This is the middle bone of a poseable hand's two longest fingers; we need 200 a year. Datum: the rear hinge axis, Z to the fingertip, Y to the palm. The front axis is parallel, at Z 31.

Rear fork: cheeks of 7 mm radius, slot 5.9 mm, pin 6 mm. A pad presses with 19 N, 6.2 mm behind the axis. The straight stop is a shelf at Y -2.4, sloping to -3.4 at Z -8.2; the slot ends at Z -8.7. The flexed stop is a flat 6.2 mm from the axis, met at 100 degrees.

Front: the end bone's tongue is 5 mm thick, with a 4.2 mm eye radius, a 4 mm pin and a tail 5.3 mm long. It flexes 80 degrees onto a heel 3.5 mm long. House its brake here: a pad 2.1 mm across and 2.8 long, on a spring 2 mm across and 5 long.

The fingertip, 20.5 mm past the front axis, carries 0.5 N by friction (0.3) and 15 N against the stops. Indoors, satin silver.

Two hinges and a spring have to fit in a bone only 31 mm long between axes. Powder-printed PA12 gives the curved shape and the inner ledges without supports or a mould. Both bores are then reamed, the spring's hole is drilled, and the bone is painted.

At the rear, a 5.5 mm tongue with a 6.2 mm eye holds 19 x 0.3 x (6.2 + 3) = 52 N mm, twice the 26 that 0.5 N asks at 51.5 mm. Its tail is 8.2 mm long, so 15 N loads it with at least 94 N.

At the front, two cheeks of 5 mm radius, 14 mm wide overall, leave a 5.4 mm slot. The brake's 2.2 mm hole runs back from it, tilted 6 degrees toward the back to stay inside the arched bone. A 1 mm wall over the hole forms the shelf for the next tail. The flexion ledge passes the heel by 0.7 mm and reaches 1 mm into each cheek, which ties it in.

The waist is 9.6 mm wide and 7.2 deep. At 15 N it bends at under 10 MPa.

CAD program (FreeCAD, mm):

```python
"""Long middle."""

import math

import FreeCAD as App
import Part
from FreeCAD import Vector


class Brake:
    def __init__(self, outer, fitted, pad, hole):
        self.outer, self.fitted, self.pad, self.hole = outer, fitted, pad, hole


SMALL_BRAKE = Brake(2.5, 6.1, 3, 2.7)
END_BRAKE = Brake(2, 5, 2.8, 2.2)
SHELF_WALL = 1  # over the hole's crown, where the tail lands; the solid on each side carries it


class Knuckle:
    def __init__(self, radius, width, edge, tongue, eye, tail, pin, heel, opening, brake, slant):
        self.radius, self.width, self.edge = radius, width, edge
        self.tongue, self.eye, self.tail = tongue, eye, tail
        self.pin, self.heel, self.opening = pin, heel, opening
        self.brake, self.slant = brake, slant


PIP = Knuckle(7, 16.5, 2, 5.5, 6.2, 8.2, 6, 4.2, 100, SMALL_BRAKE, 7)
DIP = Knuckle(5, 14, 1.5, 5, 4.2, 5.3, 4, 3.5, 100, END_BRAKE, 6)
GAP = 0.5  # between a shoulder and its cheek, and between a tail's end and the floor of its slot
SIDE_GAP = 0.2  # between a tongue and each cheek
BLEND = 5  # where a bone runs into its cheeks
EYE_GAP = 0.4  # round the eye
HEEL_RUN, LEDGE_RUN = 1.5, 1.9  # heel and ledge run out into their bones so many cheek radii from the axis
LEDGE_OVER, LEDGE_LAND, LEDGE_TIE = 0.7, 0.9, 1  # a ledge passes the heel, ends blunt, and reaches into each cheek by so much
LEAD = 0.3  # lead-in chamfer of the bores
FORK_LEAD, FORK_LEAD_ARC = 0.5, 45  # on a fork's inner rims, so many degrees each way; it eases the tongue in
UNDERSIZE = 0.02
GROOVE, GROOVE_DEPTH = 0.5, 0.8  # the ring that is left open round each end of a pin
DRILL_POINT = 118
FULLNESS = 3.3  # of a bone's section: 2 is an ellipse
MIDDLE_ROWS = [(-10, 6, 5.2, 5), (-3, 7.2, 6.4, 6), (3.5, 7, 6.7, 5.5), (11, 5.6, 6.6, 2.4), (18.5, 4.8, 6, 1.2), (24, 5.1, 5.3, 2), (28, 5.8, 4.8, 3.1), (31, 6, 4.5, 3.5)]


class Bone:
    def __init__(self, rows, length, girth, root, head):
        self.rows, self.length, self.girth = rows, length, girth
        self.root, self.head = root, head


LONG_MIDDLE = Bone(MIDDLE_ROWS, 31, 1, PIP, DIP)
FAR = 40  # beyond any knuckle
ORIGIN, X, Y, Z = Vector(0, 0, 0), Vector(1, 0, 0), Vector(0, 1, 0), Vector(0, 0, 1)


def side(along, palm):
    """A point of a bone from the side: along it, and toward the palm."""
    return Vector(0, palm, along)


def polar(radius, angle):
    """A point from the side, by its angle from the bone's length toward the palm."""
    return side(radius * math.cos(math.radians(angle)), radius * math.sin(math.radians(angle)))


def polygon(points):
    return Part.Face(Part.makePolygon(points + [points[0]]))


def slab(face, half_width):
    """A face from the side, made thick by half_width each way."""
    return face.translated(X * -half_width).extrude(X * (2 * half_width))


def point_length(diameter):
    return diameter / 2 / math.tan(math.radians(DRILL_POINT / 2))


def oval(half_width, low, high, z):
    """A full oval from low to high, as a wire."""
    points = []
    for step in range(24):
        angle = math.radians(90 + 15 * step)
        x, y = math.cos(angle), math.sin(angle)
        reach = (abs(x) ** FULLNESS + abs(y) ** FULLNESS) ** (-1 / FULLNESS)
        points.append(Vector(half_width * reach * x, (low + high) / 2 + (high - low) / 2 * reach * y, z))
    curve = Part.BSplineCurve()
    curve.interpolate(Points=points, PeriodicFlag=True, Parameters=[float(i) for i in range(25)])
    return Part.Wire([curve.toShape()])


def cheeks(k):
    barrel = Part.makeCylinder(k.radius, k.width, Vector(0, 0, -k.width / 2)).rotated(ORIGIN, Y, 90)
    return barrel.makeFillet(k.edge, [e for e in barrel.Edges if isinstance(e.Curve, Part.Circle)])


def ledge(k):
    """Where the face that stops flexion touches the eye, and the way that it runs from there."""
    return polar(k.eye, 90 + k.opening), polar(1, k.opening)


def buttress(k):
    """It carries the ledge out past the heel, and ties it to both cheeks."""
    start, run = ledge(k)
    end = start + run * (k.heel + LEDGE_OVER)
    pad = polygon([ORIGIN, end, end + polar(LEDGE_LAND, 90 + k.opening), side(-LEDGE_RUN * k.radius, 0)])
    return slab(pad, k.tongue / 2 + SIDE_GAP + LEDGE_TIE)


def knuckle_brake(k):
    """Where the pad touches a tongue's eye, with z into the bone behind the fork."""
    return App.Placement(ORIGIN, App.Rotation(X, 180 - k.slant)) * App.Placement(Vector(0, 0, k.eye), App.Rotation())


def brake_depth(brake):
    """From the pad's face to the drill's point, which the spring stands in."""
    return brake.pad + brake.fitted - point_length(brake.hole - brake.outer)


def drilled(diameter, depth):
    """A blind hole along z, with the drill's point."""
    r = (diameter - UNDERSIZE) / 2
    profile = polygon([ORIGIN, Vector(r, 0, 0), Vector(r, 0, depth), Vector(0, 0, depth + point_length(2 * r))])
    return profile.revolve(ORIGIN, Z, 360)


def brake_hole(brake):
    return drilled(brake.hole, brake_depth(brake))


def shelf(k, behind):
    """A point of the face that the tail lands on, so far behind the axis."""
    slant = math.radians(k.slant)
    return side(-behind, -(k.brake.hole / 2 + SHELF_WALL) / math.cos(slant) - behind * math.tan(slant))


def skin(bone):
    """A bone's outer shape: a waisted loft that flows into a round knuckle."""
    stretch = bone.length / bone.rows[-1][0]
    sections = [oval(half * bone.girth, -back * bone.girth, palm * bone.girth, z * stretch) for z, half, back, palm in bone.rows]
    body = Part.makeLoft(sections, True, False, False, 8)
    head = Vector(0, 0, bone.length)
    body = body.fuse(cheeks(bone.head).translated(head))
    seam = [e for e in body.Edges if isinstance(e.Curve, Part.BSplineCurve) and e.CenterOfMass.z > bone.length - bone.head.radius - GAP]
    body = body.makeFillet(BLEND, seam)
    return body.fuse(buttress(bone.head).translated(head)).removeSplitter()


def bore(diameter, length, groove=0, groove_depth=0):
    """A reamed hole along x, with a lead-in at each end, which may lie at the floor of a counterbore."""
    r, floor, mouth = (diameter - UNDERSIZE) / 2, length / 2 - groove_depth, length / 2 + SIDE_GAP / 2
    counterbore = [(mouth, diameter / 2 + groove), (floor, diameter / 2 + groove)] if groove else [(mouth, r + LEAD)]
    half = [(mouth, 0), *counterbore, (floor, r + LEAD), (floor - LEAD, r)]
    points = [Vector(x, y, 0) for x, y in half] + [Vector(-x, y, 0) for x, y in reversed(half)]
    return polygon(points).revolve(ORIGIN, X, 360)


def rim_leads(radius, half_slot):
    """The chamfers at the mouth of a fork, on its two inner rims."""
    inner, outer = half_slot - FORK_LEAD, half_slot + 3 * FORK_LEAD
    low, high = radius - 2 * FORK_LEAD, radius + 2 * FORK_LEAD
    profile = polygon([Vector(-inner, 0, low), Vector(inner, 0, low), Vector(outer, 0, high), Vector(-outer, 0, high)])
    return profile.rotated(ORIGIN, X, -FORK_LEAD_ARC).revolve(ORIGIN, X, 2 * FORK_LEAD_ARC)


def fork_room(k):
    """What a fork lacks: the slot, whose shelf alone stops the tail and whose ledge stops the heel, the brake's hole and the pin's bore."""
    (start, run), floor, cheek = ledge(k), k.tail + GAP, k.tongue / 2 + SIDE_GAP
    room = Part.makeCylinder(k.eye + EYE_GAP, 2 * cheek, Vector(-cheek, 0, 0), X)
    slot = polygon([side(-floor, -FAR), side(FAR, -FAR), side(FAR, FAR), start + run * FAR, start, shelf(k, 0), shelf(k, floor)])
    room = room.fuse(slab(slot, cheek)).removeSplitter()
    return room.multiFuse([
        rim_leads(k.radius, cheek),
        brake_hole(k.brake).transformed(knuckle_brake(k).toMatrix()),
        bore(k.pin, k.width, GROOVE, GROOVE_DEPTH),
    ]).removeSplitter()


def shoulder_room(k):
    """What a bone's root lacks: room for both cheeks, and all but the square tail behind the axis."""
    r = k.radius + GAP
    arc = Part.Arc(side(0, -r), side(r, 0), side(0, r)).toShape()
    rest = Part.makePolygon([side(0, r), side(0, FAR / 2), side(-FAR, FAR / 2), side(-FAR, -FAR / 2), side(0, -FAR / 2), side(0, -r)])
    cheek = Part.Face(Part.Wire([arc] + rest.Edges)).translated(X * (k.tongue / 2)).extrude(X * k.width)
    middle = polygon([side(-FAR, -FAR / 2), side(-k.tail, -FAR / 2), shelf(k, k.tail), shelf(k, 0), side(k.heel, k.eye), side(k.heel, FAR / 2), side(-FAR, FAR / 2)])
    return cheek.multiFuse([cheek.mirror(ORIGIN, X), slab(middle, k.tongue / 2)])


def eye(k):
    """The round of a tongue, and its heel, which runs out into the bone."""
    arc = Part.Arc(side(0, k.eye), polar(k.eye, 225), side(k.eye, 0)).toShape()
    heel = Part.makePolygon([side(k.eye, 0), side(HEEL_RUN * k.radius, 0), side(k.heel, k.eye), side(0, k.eye)])
    return slab(Part.Face(Part.Wire([arc] + heel.Edges)), k.tongue / 2)


bone = LONG_MIDDLE

root = bone.root
part = skin(bone)
part = part.cut(shoulder_room(root)).removeSplitter()
part = part.fuse(eye(root)).removeSplitter()
part = part.cut(bore(root.pin, root.tongue))
part = part.cut(fork_room(bone.head).translated(Vector(0, 0, bone.length)))

result = part.removeSplitter()
Part.show(result)
```
